The brush roller of a robot vacuum is driven through two spur stages. Needed: the housing that holds motor, gears and output shaft in line.

Origin on the motor's axis at its mounting face; u toward the output, v across, w into the gears, mm.
- Motor: boss 10 x 2, M2.5 threads at v ±8.
- Gear cluster on a 2 mm pin, 12 long, at u 22.05: 32.5 across the tips, lower end at w 2.7.
- Output at u 36.75: gear 22 across, 6 mm shaft toward -w in one bush, 10 outside diameter, 8 long behind a 14 mm flange that seats at w -5.4.
- Cover plate at w 12.6.
- Carried by a floating deck on posts at (26, 23.5) and (15, -22.5), tops at w 10.6. The deck's wall, from w 0 to -4, has a 14.2 mm hole at the output for bush and flange to pass.
- Output 0.05 N m at 1,300 rpm; 0.25 N m when hair jams it.
- Dusty; runs for hours.
- 60,000 a year.

A jam puts 0.25 N m / 10.5 mm = 24 N between the output gears. ABS takes that easily, and a moulded tub keeps the three axes at their distances, so I use one piece parted at the rim.

It is 12.6 mm deep, with 1.8 mm walls that follow the gears at 0.7 to 1 mm from their tips, and narrows toward the small output gear.

The shaft has a single bush, so its seat matters most. A 14 mm tube runs through the floor and surrounds the bush over its whole 8 mm. A 1.5 mm land of 9.91 mm at the inner end grips it; from there the bore opens with draft, so the bush starts easily.

The pin stands in a boss that ends at w 2.45, a quarter of a millimetre under the cluster. Two ears at the rim sit on the deck's posts. Three posts inside take the cover's small screws. Left round, the two at (7, ±15) would break through the outer wall, by 0.1 mm at the rim and 0.3 mm at the floor, and widen downward by 0.11 mm, which would catch in the mould half that forms the outside. So both are trimmed flush with the wall; that leaves 1.3 mm outside their pilot holes.

The part in build123d (millimetres):

```python
"""Roller case."""

from math import acos, cos, pi, radians, sin, tan
from build123d import *

MODULE, PINION_N, WHEEL_N, ROLLER_PINION_N, ROLLER_GEAR_N = 0.7, 12, 45, 18, 30
STAGE = MODULE * (PINION_N + WHEEL_N) / 2
ARM_L = 3 * STAGE
ROLLER_STAGES = (MODULE * (ROLLER_PINION_N + WHEEL_N) / 2, MODULE * (PINION_N + ROLLER_GEAR_N) / 2)
ROLLER_L = sum(ROLLER_STAGES)
PLANES = (3, 7.6, 12.2)
CASE_H, ROLLER_CASE_H, CASE_WALL = 17.2, 12.6, 2
CASE_SCREWS = [(-12.6, 0), (2.5 * STAGE, 16.4), (2.5 * STAGE, -16.4)]
ROLLER_CASE_SCREWS = [(-12.6, 0), (7, 15), (7, -15)]
ROLLER_EARS = [(26, 23.5), (15, -22.5)]
MOTOR_SCREW_V = 8
PILOT = 2.3
BOSS_D = 6.6
SMALL_PILOT = 1.75
SMALL_CLEAR = 2.5


def disc(d, x=0, y=0):
    return Face(Wire.make_circle(d / 2, Plane((x, y, 0))))


def hull(*circles):
    """The outline round a row of circles (u, radius) on the x axis."""
    leans = [acos((a[1] - b[1]) / (b[0] - a[0])) for a, b in zip(circles, circles[1:])]
    on = lambda c, t: (c[0] + c[1] * cos(t), c[1] * sin(t))
    first, last = circles[0], circles[-1]
    edges = [Edge.make_three_point_arc(on(first, leans[0]), on(first, pi), on(first, -leans[0])), Edge.make_three_point_arc(on(last, leans[-1]), on(last, 0), on(last, -leans[-1]))]
    for s in (1, -1):
        edges += [Edge.make_line(on(a, s * t), on(b, s * t)) for a, b, t in zip(circles, circles[1:], leans)]
        edges += [Edge.make_three_point_arc(on(c, s * t), on(c, s * (t + u) / 2), on(c, s * u)) for c, t, u in zip(circles[1:], leans, leans[1:])]
    face = Face(Wire(edges))
    return face if face.normal_at().Z > 0 else -face


def oval(length, width, x=0, y=0):
    return Pos(x, y) * hull(((width - length) / 2, width / 2), ((length - width) / 2, width / 2))


def pad(sketch, z0, z1, draft=1.0):
    """The sketch at z0, extruded to z1 and narrowing by draft on the way; a negative draft widens it."""
    solids = []
    for face in sketch.faces():
        solid = Solid.extrude(Pos(0, 0, z0) * face, (0, 0, z1 - z0))
        sides = [f for f in solid.faces() if abs(f.normal_at().Z) < 0.5]
        solids.append(solid.draft(sides, Plane((0, 0, z0), z_dir=(0, 0, z1 - z0)), draft) if draft else solid)
    return solids[0] if len(solids) == 1 else Compound(solids)


def peg(d, z0, z1, x=0, y=0, draft=0):
    """A round of diameter d at z0 that runs to z1, narrowing by draft."""
    base, high = Plane((x, y, z0), (1, 0, 0), (0, 0, z1 - z0)), abs(z1 - z0)
    return Solid.make_cone(d / 2, d / 2 - high * tan(radians(draft)), high, base) if draft else Solid.make_cylinder(d / 2, high, base)


def join(*solids):
    add([s for shape in solids for s in shape.solids()])


def cut(*solids):
    add([s for shape in solids for s in shape.solids()], mode=Mode.SUBTRACT)


def holes(d, places, z0, z1, draft=0):
    return [peg(d, z0, z1, x, y, draft) for x, y, *_ in places]


def posts(places, top, root, d=BOSS_D):
    return holes(d, places, top, root, -0.6)


def pilots(places, top, under=None, d=PILOT, depth=9.5):
    """Pilot holes in posts; a tall post is cored from the far face of its wall."""
    way = 1 if under is None or under < top else -1
    found = holes(d + 0.1, places, top + way, top - way * depth, 0.52)
    if under is not None and abs(top - under) > depth + 4:
        found += holes(3.6, places, top - way * (depth + 1.5), under - way * 0.5, -0.6)
    return found


def seat(sketch, floor, mouth, land=5):
    """A straight land that grips or guides, and a drafted lead from there to the mouth."""
    way = 1 if mouth > floor else -1
    if abs(mouth - floor) <= land:
        return pad(sketch, floor, mouth, 0)
    return pad(sketch, floor, floor + way * land, 0) + pad(sketch, floor + way * land, mouth, -0.55)


def case_outline(grow=0, roller=False):
    return hull((0, 16.2 + grow), (ROLLER_STAGES[0], 19 + grow), (ROLLER_L, 13.6 + grow)) if roller else hull((0, 16.2 + grow), (STAGE, 19 + grow), (ARM_L, 19 + grow))


def gear_case(roller=False):
    """The tub of a gear train: the motor's face, bosses for pins and screws, and the tube of the output's bushes."""
    high, screws, out = (ROLLER_CASE_H, ROLLER_CASE_SCREWS, ROLLER_L) if roller else (CASE_H, CASE_SCREWS, ARM_L)
    pins = [(ROLLER_STAGES[0], 2.45, 0.9)] if roller else [(STAGE, PLANES[0] - 0.2, 1), (2 * STAGE, PLANES[1] - 0.2, 2.3)]
    low, top = (-5.4, 2.6) if roller else (-8, 4)
    seats = [seat(disc(9.91, out), top, low, 1.5)] if roller else [seat(disc(9.91, out), low + 4, low, 1), seat(disc(9.91, out), top - 4, top, 1), peg(9, low, top, out, 0, 0.6)]
    join(pad(case_outline(0, roller), high, 0, 0.7))
    cut(pad(case_outline(-1.8, roller), high, CASE_WALL, 0.7))
    within = pad(case_outline(-1, roller), high, 0, 0.7)  # the posts end inside the wall, so none breaks through it
    join(*[post & within for post in posts(screws, high, CASE_WALL, 4.6)], *[peg(5.6, CASE_WALL, face, u, 0, 1) for u, face, _ in pins], peg(14, 0, low, out, 0, 1), peg(14, CASE_WALL, top, out, 0, 1))
    cut(*pilots(screws, high, d=SMALL_PILOT, depth=high - 2), *[seat(disc(2.06, u), end, 8, 2) for u, _, end in pins], *seats, peg(10.1, 0, CASE_WALL), *holes(2.8, [(0, s * MOTOR_SCREW_V) for s in (1, -1)], 0, CASE_WALL))


with BuildPart() as case:
    gear_case(True)
    join(*[pad(Pos(u, v * 0.9) * Rot(0, 0, 90) * oval(11, 6.4) - case_outline(-1, True), ROLLER_CASE_H - CASE_WALL, ROLLER_CASE_H, 0) for u, v in ROLLER_EARS])
    cut(*holes(SMALL_CLEAR, ROLLER_EARS, ROLLER_CASE_H - CASE_WALL, ROLLER_CASE_H))

result = case.part
```
